In a 220 V motor, wound coils must never touch the iron of their slots.
- Slot, by distance from the motor's axis: mouth 3 wide up to 31.5; there it opens to 9.4 wide and grows to 16.8 at 45.2. Floor corners R1. Stack 60 long.
- Beyond each end of the stack, the insulated tooth ends have 3 mm of straight flank.
- A winding needle 2.2 thick works through the mouth.
- Afterwards a wedge closes the slot from inside, and everything is varnished.
- Creepage from coil to iron at the ends: 3 mm.
- Winding temperature up to about 115 °C.
- Each 0.1 mm of thickness costs copper.
- 240,000 a year, twelve to a motor.

Thin, tough and good to 130 °C: that points to polyester film, here 0.25 mm. The machine that pushes it in from the end also cuts it off the roll and folds it.

The trough follows the slot's floor and both flanks. Its floor corners are R1.5 against the slot's R1, so the film bridges the corner and does not jam in it. At the top two lips turn in and cover the iron beside the mouth. They stop 3.2 apart, just wider than the 3 mm mouth, so the needle meets no film edge. The wedge later lies on the lips and holds them down.

The length is 66: the stack plus 3 at each end. That gives the creepage and uses all of the straight flank.

The part in CadQuery (millimetres):

```python
"""Slot liner. A trough of film in the slot on +x. Its lips turn in under the wedge, so that no bare iron faces a coil."""

from math import cos, radians, tan
import cadquery as cq

STACK_L = 60
SLOTS = 12
TOOTH_W = 7.2
SLOT_TOP = 31.5
SLOT_FLOOR = 45.2
HALF_PITCH = 180 / SLOTS
SADDLE_H = 4
SADDLE_R = 1
LINER_T, LINER_R, LINER_LIP_R, LINER_MOUTH = 0.25, 1.5, 0.6, 3.2
LINER_OUT = SADDLE_H - SADDLE_R  # beyond each end of the stack: 3 mm of creepage from coil to iron
LINER_L = STACK_L + 2 * LINER_OUT


def slot_half_width(radius):
    """From a slot's middle to the flank of its tooth."""
    return radius * tan(radians(HALF_PITCH)) - TOOTH_W / 2 / cos(radians(HALF_PITCH))


top, floor = slot_half_width(SLOT_TOP), slot_half_width(SLOT_FLOOR)

mouth = (
    cq.Workplane("XY")
    .box(4 * LINER_T, LINER_MOUTH, LINER_L, centered=(True, True, False))
    .translate((SLOT_TOP, 0, 0))
)

liner = (
    cq.Workplane("XY")
    .polyline([(SLOT_TOP, -top), (SLOT_FLOOR, -floor), (SLOT_FLOOR, floor), (SLOT_TOP, top)])
    .close()
    .extrude(LINER_L)
    .edges("|Z and <X").fillet(LINER_LIP_R)
    .edges("|Z and >X").fillet(LINER_R)
    .faces("|Z").shell(-LINER_T)
    .cut(mouth)
)

result = liner
```
